- Job: a low rail along the side of a guarded cell. It ties the feet of two posts together and closes part of the gap under a clear pane.
- It runs between two upright end plates whose facing surfaces are 1015 mm apart.
- Each plate is 30 wide and 120 high, with its middle 140 above the floor.
- Two screw heads, 10.5 in diameter, stand on each plate's facing surface, 46 above and below its middle. A key must reach them.
- A pallet may be knocked against the rail: 500 N sideways at mid-length.
- Dry hall; rail and plates are coated together in an oven.
- One per cell, 60 cells a year.

A sideways knock decides the wall, and the screw heads decide the height. Their edges begin 40.7 mm from the plate's middle. A rail 60 high reaches 30, which leaves 10.7 mm above and below for the key. Its 30 mm width matches the plates.

So I saw 30 x 60 x 3 tube in S235 to 1015 mm with square ends. The knock gives 500 x 1.015 / 4 = 127 N m about the weak axis. The section modulus there is about 4.5 cm³, so the stress is 28 MPa and the rail springs back.

The end plates close the tube when they are welded on. A 6.6 mm vent halfway along the underside lets it breathe in welding and coating. In a sideways knock that spot lies on the neutral axis and costs no strength.

The model, in build123d:

```python
"""Near low rail, modelled along z from one end plate at z = 0 to the other; y points up, so its underside faces -y."""

from build123d import *

CELL_L = 2600
WALL = 3
PILLAR_X0 = 140
PILLAR_W = 250
PILLAR_X1 = PILLAR_X0 + PILLAR_W
POST_W = 120
POST_X0 = CELL_L - POST_W
GUARD_POST_X, GUARD_POST_W = 1415, 80
LOW_RAIL_W = 30
LOW_RAIL_H = 60
TAB_T = 5
LOW_RAIL_XS = (GUARD_POST_X + GUARD_POST_W / 2, PILLAR_X1)
X, Y, Z = Vector(1, 0, 0), Vector(0, 1, 0), Vector(0, 0, 1)


def at(x, y, z, up=Z, along=None):
    """A place whose own z points up and whose own x points along."""
    return Location(Plane((x, y, z), x_dir=(Y if abs(up.X) > 0.9 else X) if along is None else along, z_dir=up))


UP = (Align.CENTER, Align.CENTER, Align.MIN)
ADD, CUT = Mode.ADD, Mode.SUBTRACT


def area(x0, x1, y0, y1, mode=ADD, r=0):
    """A rectangle in the open sketch."""
    with Locations(((x0 + x1) / 2, (y0 + y1) / 2)):
        RectangleRounded(x1 - x0, y1 - y0, r, mode=mode) if r else Rectangle(x1 - x0, y1 - y0, mode=mode)


def barrel(d, z0, z1, places=((0, 0),), mode=ADD):
    """Cylinders along z, at points or places."""
    with Locations(*[(p if isinstance(p, Location) else Pos(*p)) * Pos(0, 0, z0) for p in places]):
        Cylinder(d / 2, z1 - z0, align=UP, mode=mode)


def tube(w, h, wall, start, end, mitres=(0, 0), r=None):
    """Rectangular tube along z, its corners those of EN 10219 unless r is given; a mitre of 1 lengthens its +x side at the end, -1 at the start."""
    r = r or 2 * wall
    with BuildSketch(Plane.XY.offset(start - w), mode=Mode.PRIVATE) as stock:
        RectangleRounded(w, h, r)
        area(wall - w / 2, w / 2 - wall, wall - h / 2, h / 2 - wall, CUT, max(r - wall, 0))
    extrude(stock.sketch, end - start + 2 * w)
    split(bisect_by=Plane((0, 0, start), z_dir=(-mitres[0], 0, 1)))
    split(bisect_by=Plane((0, 0, end), z_dir=(mitres[1], 0, -1)))


VENT_D = 6.6
LOW_RAIL_LS = [POST_X0 - x - 2 * TAB_T for x in LOW_RAIL_XS]


def vent(z, depth):
    """Lets a closed tube breathe in welding and coating."""
    barrel(VENT_D, -WALL, 0, [at(0, -depth / 2, z, -Y)], CUT)


length = LOW_RAIL_LS[0]

with BuildPart() as piece:
    tube(LOW_RAIL_W, LOW_RAIL_H, WALL, 0, length)
    vent(length / 2, LOW_RAIL_H)

result = piece.part
```
